This trailing arm carries one hub motor of a shopping cart robot and lets the wheel follow the floor. Two per cart, 200 a year. Datum: y rearward from the wheel axis, z up from the floor, x from the arm's middle.

- Pivot at y -122, z 70: two flanged plastic bushes, pressed into an 18 mm H7 seat, 17 long with 1 mm flange, on a journal 62.3 long.
- Motor axle at y 0, z 82.5: 15.96 mm, 55 long, hollow, with its flat on top at z 88.5. The motor's 6 mm cable leaves the axle's inner end. A clamp plate presses on the flat through four M5 screws at x ±18, y ±16.
- A tie bar bolts on below at z 55: M8 at x ±18, y 32.
- Swing 5° each way. Rubber stops, 17 mm across, face down at y -51, z 95 and at y -158.5, z 92. They hang from the chassis plate, whose underside lies at z 100 and which is cut out over the arm from y -30 to 30; the tail must clear it.
- Loads: 290 N up and 182 N forward, 83.5 mm outboard; 15 N m axle torque.
- Indoor use, wet floors.

The wheel hangs 83.5 mm outboard, so its 290 N twists the arm with 24 N m. Two bushes at the faces of a 60 mm wide arm, about 44 mm between centres, take that as some 550 N each.

I mill the arm from a block of 6061-T6. At 200 a year a casting tool does not pay, and the bores must be parallel.

One flat top at z 88 receives both rubber stops and the clamp. The axle's flat stands 0.5 mm above it, so the clamp grips the axle before it touches the arm. The axle bore breaks through that top, leaving an opening about 11.6 mm wide; the axle slides in from the side.

The underside lies at z 55, where the tie bar seats, and leaves 6 mm of metal below the bush. The M5 threads are 16 mm deep and the M8 threads 18 mm, all blind. The nose slopes up underneath, and the top of the tail slopes down.

CAD program (CadQuery, mm):

```python
"""Rocker. About its own middle plane; y and z are the cart's."""

import cadquery as cq

SIDES = (-1, 1)


def pairs(*points):
    """Each point on the left and on the right."""
    return [(side * x, *rest) for x, *rest in points for side in SIDES]


def square(dx, dy=None):
    return pairs((dx / 2, -(dy or dx) / 2), (dx / 2, (dy or dx) / 2))


AXLE_Z = 82.5
ROCKER_W = 60
ROCKER_Y = -122
ROCKER_Z = 70
AXLE_D = 16
AXLE_FLAT = 6
LUG_W = 48
CLAMP_GAP = 0.5
CLAMP_PITCH = (36, 32)
CLAMP_THREAD = 16
CLAMP_Z = AXLE_Z + AXLE_FLAT
LUG_Z, BEAM_LOW, TIP_Y = CLAMP_Z - CLAMP_GAP, ROCKER_Z - 15, ROCKER_Y - 50
CROSS_Y, CROSS, CROSS_PITCH, CROSS_THREAD = 32, (36, 10), 36, 18  # the cross bar, under the rockers' tails
HEEL_Y = CROSS_Y + CROSS[0] / 2
ROCKER = [(TIP_Y, ROCKER_Z), (ROCKER_Y - 18, BEAM_LOW), (HEEL_Y, BEAM_LOW), (HEEL_Y, LUG_Z - 10), (LUG_W / 2, LUG_Z), (TIP_Y, LUG_Z)]  # from the side
BUSH = (16, 18, 17, 24, 1)  # bore, seat, length, flange, flange thickness
PITCH = {3: 0.5, 4: 0.7, 5: 0.8, 6: 1, 8: 1.25}
CORE = {3: 2.5, 4: 3.3, 5: 4.2, 6: 5, 8: 6.8}  # tap drills


def tapped(body, plane, places, d, depth):
    """A blind thread at each place, and the tap drill three pitches deeper."""
    return (
        body.copyWorkplane(cq.Workplane(plane))
        .pushPoints(places)
        .hole(d, depth)
        .pushPoints(places)
        .hole(CORE[d], depth + 3 * PITCH[d])
    )


from_above = cq.Plane(origin=(0, 0, LUG_Z), xDir=(1, 0, 0), normal=(0, 0, 1))
from_below = cq.Plane(origin=(0, 0, BEAM_LOW), xDir=(-1, 0, 0), normal=(0, 0, -1))

rocker = (
    cq.Workplane("YZ", origin=(-ROCKER_W / 2, 0, 0))
    .polyline(ROCKER)
    .close()
    .extrude(ROCKER_W)
    .edges("|X")
    .fillet(2)
    .pushPoints([(ROCKER_Y, ROCKER_Z)])
    .circle(BUSH[1] / 2)
    .cutThruAll()
    .pushPoints([(0, AXLE_Z)])
    .circle(AXLE_D / 2)
    .cutThruAll()  # open at the top, for the axle's flat and the motor's cable
)
rocker = (
    rocker.edges("%CIRCLE")
    .filter(lambda e: abs(e.radius() - BUSH[1] / 2) < 0.01)
    .chamfer(0.5)
)
rocker = tapped(rocker, from_above, square(*CLAMP_PITCH), 5, CLAMP_THREAD)
rocker = tapped(rocker, from_below, pairs((CROSS_PITCH / 2, CROSS_Y)), 8, CROSS_THREAD)

result = rocker
```
